This is the moulded body of a 1U router's front bezel; 100,000 a year. Millimetres: x from the middle, y from the lower edge, z forward from the chassis face.

- Chassis: 343 x 43.9, 1 mm sheet. On y 27.6: a 6.3 hole and a 6.3 x 9 slot at x ±102. Slots 13 x 3.5 at x ±24, ±72, ±120 have one long edge on that line; from the left they lie below, above, above, below, below, above.
- Light pipe: 5.2 x 3 prongs at x -70.5 and -51.5, y 11.5, ending at z 11.8. Its 1.5 thick bar, front at z 9.5, has 2.75 holes above them at y 21.
- A 0.35 label, cut to suit, may hide openings.
- Holds 50 N at mid-face; comes off by hand at either end under 40 N, without tools or rattle.
- Within 18 in front, 10 behind.
- V-1; stored at -25 to 70 °C.

The shell must hold at the middle yet peel off from an end, so it carries six sprung hooks and a finger notch in each end wall. PC-ABS V0, injection moulded, makes body and springs in one piece.

The hooks' 72 degree catch faces wedge the rim onto the sheet and cam out under a pull. They face forward, so mould steel reaches them through openings in the recess floor. This saves slides, and the label covers the openings with 2 mm to spare.

The floor lies at z 9.5 to 12, which seats the bar and leaves the prongs 0.2 mm short of the label. It also gives the arms 10.7 mm to bend in. They taper from 1.5 to 1 mm.

Two 6.2 mm cross-shaped pins reach 8 mm back, 2.4 mm beyond the hooks, and so find their holes first. Two 2.5 mm pegs take the light pipe and are heat-staked. Walls are 2.5 mm, with hollow bands and five ribs.

CAD program (FreeCAD, mm):

```python
"""Shell."""

import FreeCAD as App
import Part
from FreeCAD import Vector
from math import atan2, copysign, cos, degrees, radians, sin, tan

LENGTH, HEIGHT = 343, 43.9  # under the 44.45 of one rack unit (EIA-310)
DEPTH, WALL = 15, 2.5
GRAIN_DRAFT = 3  # for the bands' fine etched grain, which is drawn smooth
DRAFT, SHUT_DRAFT = 0.6, 3  # on smooth faces, and where steel shuts on steel
LONG_EDGE_R, EDGE_R = 2, 0.7
INSIDE_R, ROOT_R = 1, 0.5
RECESS_DEPTH, FLOOR_R = 3, 0.2
END_GROOVE = 0.8  # notches the outline and runs on down both ends
STEP_ANGLE, STEP_R = 34, 7
TAIL_LOW, TAIL_HIGH = 15.5, 18.5  # narrow tail at the left
FIELD_LOW, FIELD_HIGH = 7.5, 31.7  # wide field with the windows
STRIP_LOW = 23.5  # long strip at the right
TAIL_END, FIELD_START, FIELD_END = -147, -91, -32
FLOOR = DEPTH - RECESS_DEPTH
FLOOR_BACK, FACE_BACK = FLOOR - WALL, DEPTH - WALL
WINDOW_X, WINDOW_Y, WINDOW_PITCH = -61, 11.5, 19
WINDOWS = [(WINDOW_X + side * WINDOW_PITCH / 2, WINDOW_Y) for side in (-1, 1)]
RIB, RIB_HEIGHT, RIB_PITCH, RIB_COUNT = 1.5, 7.5, 44, 5
PIN_X, PIN_Y = 102, (STRIP_LOW + FIELD_HIGH) / 2
PIN_D, PIN_REACH, PIN_NOSE, PIN_TIP_D = 6.2, 8, 2.5, 4  # for a hole of 6.3 and a slot of 6.3 x 9
PIN_BLADE, PIN_FOOT_D = 1.9, 9.6
SEAT_GAP = 0.5  # the pins' feet and the webs stay off the chassis, so that the rim seats
GRIP_W, GRIP_DEPTH, GRIP_R, WEB_INSET = 25, 8, 2, 12
CHASSIS_SHEET, LATCH_PITCH = 1, 48
LATCH_TURNS = (0, 180, 180, 0, 0, 180)  # three hooks face up and three down, so that their springs balance
ARM_W, ARM_T, ARM_NECK, ARM_ROOT_R, NECK_R = 10, 1.5, 1, 0.7, 0.3
HOOK, PRELOAD = 1, 0.4  # how far an arm is bent as its hook passes the sheet, and once it is home
HOOK_LAND, HOOK_LEAD, LEAD_ANGLE, CATCH_ANGLE = 0.4, 0.3, 18, 72  # angles from the way in
SHUT_END, SHUT_SIDE = 0.3, 0.1  # by which the opening before a hook is longer and wider than it
CATCH_Z = PRELOAD / tan(radians(CATCH_ANGLE)) - CHASSIS_SHEET
CREST_Z = CATCH_Z - HOOK / tan(radians(CATCH_ANGLE))
LATCH_TIP_Z = CREST_Z - HOOK_LAND - (HOOK + HOOK_LEAD) / tan(radians(LEAD_ANGLE))
LATCHES = [App.Placement(Vector((n - (len(LATCH_TURNS) - 1) / 2) * LATCH_PITCH, PIN_Y, 0),
                         App.Rotation(Vector(0, 0, 1), turn))
           for n, turn in enumerate(LATCH_TURNS)]
PINS = [App.Placement(Vector(x, PIN_Y, 0), App.Rotation()) for x in (-PIN_X, PIN_X)]
GUIDE_L = 5.2
GUIDE_W = 3
GUIDE_ROOM = 0.25
BAR_T = 1.5
PEG_D = 2.5
PEG_Y = 21
PEG_LEAD = 0.5
HEAD_D, HEAD_H, PEG_PROUD = 5, 1.7, 4.3  # the head, and the length of peg that makes it
PEGS = [App.Placement(Vector(x, PEG_Y, 0), App.Rotation()) for x, _ in WINDOWS]
BAR_BACK = FLOOR_BACK - BAR_T


def lean(height, angle=DRAFT):
    return height * tan(radians(angle))


def placed(part, places):
    """Copies of a part, one at each place."""
    copies = []
    for place in places:
        copy = part.copy()
        copy.Placement = place
        copies.append(copy)
    return copies


def prism_x(section, length):
    """A section in y and z, extruded along x to both sides of the origin."""
    points = [Vector(-length / 2, y, z) for y, z in section]
    return Part.Face(Part.makePolygon(points + points[:1])).extrude(Vector(length, 0, 0))


def prism_y(section, length):
    """A section in x and z, extruded along y to both sides of the origin."""
    points = [Vector(x, -length / 2, z) for x, z in section]
    return Part.Face(Part.makePolygon(points + points[:1])).extrude(Vector(0, length, 0))


def turned(section):
    """A section in x and z, revolved about the z axis."""
    points = [Vector(x, 0, z) for x, z in section]
    face = Part.Face(Part.makePolygon(points + points[:1]))
    return face.revolve(Vector(0, 0, 0), Vector(0, 0, 1), 360)


def drafted(low, high):
    """A solid between two outlines, flat between their lines and conical between their arcs."""
    faces = [Part.Face(Part.Wire(low)), Part.Face(Part.Wire(high))]
    for a, b in zip(low, high):
        a_start, a_end = [v.Point for v in a.Vertexes]
        b_start, b_end = [v.Point for v in b.Vertexes]
        if isinstance(a.Curve, Part.Circle):
            angle = degrees(a.LastParameter - a.FirstParameter)
            faces.append(Part.makeLine(a_start, b_start).revolve(a.Curve.Center, a.Curve.Axis, angle))
        else:
            faces.append(Part.Face(Part.makePolygon([a_start, a_end, b_end, b_start, a_start])))
    return Part.Solid(Part.Shell(faces))


def grained_block(length, width, height):
    """A block on the middle of the shell, with the grain's draft on its four sides."""
    x, y, slope = length / 2, width / 2, lean(height, GRAIN_DRAFT)
    block = Part.makeWedge(-x, 0, -y, slope - y, slope - x, x, height, y, y - slope, x - slope)
    return block.rotated(Vector(0, 0, 0), Vector(1, 0, 0), 90).translated(Vector(0, HEIGHT / 2, 0))


def edges_at(body, z):
    """The edges that lie at one height."""
    return [e for e in body.Edges if all(abs(v.Z - z) < 0.01 for v in e.Vertexes)]


def foot_edges(body, places, width):
    """The edges around the feet of what stands on the back of the recess floor."""
    centres = [place.Base for place in places]

    def at_foot(edge):
        c = edge.CenterOfMass
        return abs(c.z - FLOOR_BACK) < 0.01 and any(
            max(abs(c.x - p.x), abs(c.y - p.y)) < width / 2 + 0.1 for p in centres)

    return [e for e in body.Edges if at_foot(e)]


def recess_outline(grow, z):
    """The stepped outline of the recess, running out past both ends."""
    end, run = LENGTH / 2 + WALL, 1 / tan(radians(STEP_ANGLE))
    lower = [(-end, TAIL_LOW), (FIELD_START - run * (TAIL_LOW - FIELD_LOW), TAIL_LOW), (FIELD_START, FIELD_LOW),
             (FIELD_END, FIELD_LOW), (FIELD_END + run * (STRIP_LOW - FIELD_LOW), STRIP_LOW), (end, STRIP_LOW)]
    upper = [(end, FIELD_HIGH), (TAIL_END + run * (FIELD_HIGH - TAIL_HIGH), FIELD_HIGH),
             (TAIL_END, TAIL_HIGH), (-end, TAIL_HIGH)]
    corners = [Vector(x, y, z) for x, y in lower + upper]
    normals = [(b - a).cross(Vector(0, 0, 1)).normalize()
               for a, b in zip(corners, corners[1:] + corners[:1])]

    bends = []  # each a sharp corner, or the start, middle and end of an arc
    for corner, before, after in zip(corners, normals[-1:] + normals[:-1], normals):
        mitre = (before + after) * (1 / (1 + before.dot(after)))
        if abs(corner.x) < LENGTH / 2:
            radius = copysign(STEP_R, before.cross(after).z)  # negative where the outline turns inward
            centre = corner - mitre * radius
            middle = (before + after).normalize()
            bends.append([centre + n * (radius + grow) for n in (before, middle, after)])
        else:
            bends.append([corner + mitre * grow])

    edges = []
    for bend, following in zip(bends, bends[1:] + bends[:1]):
        if len(bend) == 3:
            edges.append(Part.Arc(*bend).toShape())
        edges.append(Part.LineSegment(bend[-1], following[0]).toShape())
    return edges


def shell_form(inset=0, long_edge_r=LONG_EDGE_R, floor_r=FLOOR_R):
    """Two bands and the floor between them: the shell's outside or, inset by the wall, its hollow."""
    top = DEPTH - inset
    grow = inset - lean(FLOOR, GRAIN_DRAFT)
    recess = drafted(recess_outline(grow, 0), recess_outline(grow + lean(top, GRAIN_DRAFT), top))
    form = grained_block(LENGTH - 2 * inset, HEIGHT - 2 * inset, top).cut(recess)

    front = sorted(edges_at(form, top), key=lambda e: e.CenterOfMass.y)
    form = form.makeFillet(long_edge_r, [front[0], front[-1]])
    front = sorted(edges_at(form, top), key=lambda e: e.CenterOfMass.y)[1:-1]
    ends = [e for e in form.Edges
            if abs(e.CenterOfMass.x) > LENGTH / 2 - 2 * WALL and EDGE_R < e.CenterOfMass.z < top - 0.01]
    form = form.makeFillet(EDGE_R, front + ends)

    floor = grained_block(LENGTH - 2 * (inset + END_GROOVE), HEIGHT - 2 * inset, FLOOR - inset)
    form = form.fuse(floor).removeSplitter()
    floor_edges = sorted(edges_at(form, FLOOR - inset), key=lambda e: e.CenterOfMass.x)
    return form.makeFillet(floor_r, floor_edges[1:-1])


def rib_section(root, z_root, z_tip, angle=DRAFT):
    """A drafted blade that stands rearward."""
    tip = root - 2 * lean(z_root - z_tip, angle)
    return [(-tip / 2, z_tip), (tip / 2, z_tip), (root / 2, z_root), (-root / 2, z_root)]


def latch():
    """A tapered cantilever on the back of the recess floor, before its opening cuts the hook's side free."""
    root_back = -lean(FLOOR_BACK - CATCH_Z, SHUT_DRAFT) - ARM_T
    arm = prism_x([(root_back, FLOOR_BACK), (-ARM_NECK, CATCH_Z),
                   (lean(CATCH_Z - LATCH_TIP_Z) - ARM_NECK, LATCH_TIP_Z), (-HOOK_LEAD, LATCH_TIP_Z),
                   (HOOK - lean(HOOK_LAND), CREST_Z - HOOK_LAND), (HOOK, CREST_Z), (0, FLOOR_BACK)],
                  2 * ARM_W)
    width = prism_y(rib_section(ARM_W, FLOOR_BACK, LATCH_TIP_Z), 2 * ARM_W)
    return arm.common(width)


def latch_opening():
    """The way through the recess floor by which the mould forms a catch face; the overlay closes it."""
    side, spread = HOOK + SHUT_SIDE, lean(DEPTH - CREST_Z, SHUT_DRAFT)
    opening = prism_x([(-lean(DEPTH - CATCH_Z, SHUT_DRAFT), DEPTH), (0, CATCH_Z), (HOOK, CREST_Z),
                       (side, CREST_Z), (side + spread, DEPTH)],
                      2 * ARM_W)
    neck = min(opening.Edges, key=lambda e: (e.CenterOfMass - Vector(0, 0, CATCH_Z)).Length)
    opening = opening.makeFillet(NECK_R, [neck])
    width = prism_y(rib_section(ARM_W + 2 * (SHUT_END + spread), DEPTH, CREST_Z, SHUT_DRAFT), 2 * ARM_W)
    return opening.common(width)


def grip_notch():
    """The mouth of a finger pocket, open to the rim: the finger pulls on its front edge."""
    top = GRIP_W / 2 - lean(GRIP_DEPTH, SHUT_DRAFT)
    notch = prism_x([(-GRIP_W / 2, 0), (GRIP_W / 2, 0), (top, GRIP_DEPTH), (-top, GRIP_DEPTH)], 4 * WALL)
    return notch.makeFillet(GRIP_R, [e for e in edges_at(notch, GRIP_DEPTH) if abs(e.CenterOfMass.x) < 0.01])


def locating_pin():
    """A cruciform pin with a tapered nose and a flared foot, on the back of the recess floor."""
    blade = prism_y(rib_section(PIN_BLADE, FLOOR_BACK, -PIN_REACH), 2 * PIN_D)
    envelope = turned([(0, FLOOR_BACK), (0, -PIN_REACH), (PIN_TIP_D / 2, -PIN_REACH),
                       (PIN_D / 2 - lean(PIN_REACH - PIN_NOSE), PIN_NOSE - PIN_REACH),
                       (PIN_D / 2, SEAT_GAP), (PIN_FOOT_D / 2, FLOOR_BACK)])
    envelope = envelope.rotated(Vector(0, 0, 0), Vector(0, 0, 1), 45)  # keeps the seam clear of the blades
    cross = blade.fuse(blade.rotated(Vector(0, 0, 0), Vector(0, 0, 1), 90)).removeSplitter()
    return cross.common(envelope)


def peg(staked):
    """A peg for the light pipe, with its domed head or, as moulded, with a lead-in."""
    length = BAR_T if staked else BAR_T + PEG_PROUD
    stud = turned([(0, FLOOR_BACK), (PEG_D / 2, FLOOR_BACK),
                   (PEG_D / 2 - lean(length), FLOOR_BACK - length), (0, FLOOR_BACK - length)])
    if not staked:
        return stud.makeChamfer(PEG_LEAD, edges_at(stud, FLOOR_BACK - length))
    half = atan2(HEAD_H, HEAD_D / 2)  # half the angle of the dome's arc
    dome_r = HEAD_D / 2 / sin(2 * half)
    crown = Vector(0, 0, BAR_BACK - HEAD_H)
    middle = Vector(0, 0, BAR_BACK)
    brim = Vector(HEAD_D / 2, 0, BAR_BACK)
    on_dome = Vector(dome_r * sin(half), 0, BAR_BACK - HEAD_H + dome_r * (1 - cos(half)))
    outline = Part.Wire([Part.makeLine(crown, middle), Part.makeLine(middle, brim),
                         Part.Arc(brim, on_dome, crown).toShape()])
    head = Part.Face(outline).revolve(Vector(0, 0, 0), Vector(0, 0, 1), 360)
    return stud.fuse(head)


def slot_outline(radius, z):
    """The outline of a light hole, about the origin."""
    reach = (GUIDE_L - GUIDE_W) / 2
    a, b = Vector(-reach, -radius, z), Vector(reach, -radius, z)
    c, d = Vector(reach, radius, z), Vector(-reach, radius, z)
    return [Part.LineSegment(a, b).toShape(), Part.Arc(b, Vector(reach + radius, 0, z), c).toShape(),
            Part.LineSegment(c, d).toShape(), Part.Arc(d, Vector(-reach - radius, 0, z), a).toShape()]


staked = True

outside, hollow = shell_form(), shell_form(WALL, INSIDE_R, INSIDE_R)

# the hollow, less its ribs and webs
rib_xs = [(n - (RIB_COUNT - 1) / 2) * RIB_PITCH for n in range(RIB_COUNT)]
web_xs = [WEB_INSET - LENGTH / 2, LENGTH / 2 - WEB_INSET]
rib = prism_y(rib_section(RIB, DEPTH, FACE_BACK - RIB_HEIGHT), HEIGHT)
web = prism_y(rib_section(RIB, DEPTH, SEAT_GAP), HEIGHT)
blades = (placed(rib, [App.Placement(Vector(x, HEIGHT / 2, 0), App.Rotation()) for x in rib_xs])
          + placed(web, [App.Placement(Vector(x, HEIGHT / 2, 0), App.Rotation()) for x in web_xs]))
back = hollow.cut(blades)


def at_blade_root(edge):
    """Whether a blade meets the hollow's surface here; the long edges along the blades' tips stay sharp."""
    return edge.Length < HEIGHT - 4 * WALL and any(
        all(abs(v.X - x) < RIB / 2 for v in edge.Vertexes) for x in rib_xs + web_xs)


back = back.makeFillet(ROOT_R, [e for e in back.Edges if at_blade_root(e)])

shell = outside.cut(back)
shell = shell.cut(placed(grip_notch(), [App.Placement(Vector(x, HEIGHT / 2, 0), App.Rotation())
                                        for x in (-LENGTH / 2, LENGTH / 2)]))

shell = shell.fuse(placed(latch(), LATCHES))
shell = shell.makeFillet(ARM_ROOT_R, foot_edges(shell, LATCHES, ARM_W))
shell = shell.cut(placed(latch_opening(), LATCHES))

shell = shell.fuse(placed(locating_pin(), PINS))
shell = shell.makeFillet(ROOT_R, foot_edges(shell, PINS, PIN_FOOT_D))

shell = shell.fuse(placed(peg(staked), PEGS))
shell = shell.makeFillet(ROOT_R, foot_edges(shell, PEGS, PEG_D))

hole_r = GUIDE_W / 2 + GUIDE_ROOM
light_hole = drafted(slot_outline(hole_r, FLOOR_BACK), slot_outline(hole_r - lean(WALL), FLOOR))
light_holes = placed(light_hole, [App.Placement(Vector(x, y, 0), App.Rotation()) for x, y in WINDOWS])
result = shell.cut(light_holes)
Part.show(result)
```
